- Stops a small pouch cell from shifting and rattling under the circuit board of a flying toy.
- Datum: centre of the cell's top face. The cell measures 23 × 17 mm in plan and weighs 4.3 g with its protection board. Its long edges are rounded by 1.6 mm, so the flat is about 13.8 mm wide.
- The board's smooth underside lies 1.5 mm above that face.
- When a child squeezes the toy, the cell can rise by about 1 mm. The board must not be bent by it, and the pouch needs room to swell.
- Rotor vibration, knocks from 1.5 m falls, indoor temperatures.
- The board is laid on from above and may be lifted off for repair.
- One in each toy, 100,000 a year.

Something must fill a 1.5 mm gap that can close to about 0.5 mm, without pushing hard on a thin board. Soft foam does that. At 2 mm thick it is squeezed by a quarter when the board goes on, so it always presses lightly on the cell.

It covers 12 × 9 mm, about 108 of the cell's 391 mm², and leaves the rest of the pouch free to swell. The 9 mm width stays on the flat, 2.4 mm inside each rounded edge.

The foam comes on a roll with adhesive on one face and is cut with a steel-rule die, so placing it is one hand movement. Only the cell side sticks, and the board lifts off clean. The corners are rounded by 1 mm, so there is no sharp tip to start peeling.

The part in build123d (millimetres):

```python
"""Cell pad."""

from build123d import *

PAD = (12, 9, 2)  # soft foam, squeezed by a quarter
PAD_CORNER = 1

with BuildPart() as pad:
    with BuildSketch():
        RectangleRounded(PAD[0], PAD[1], PAD_CORNER)
    extrude(amount=PAD[2])

result = pad.part
```
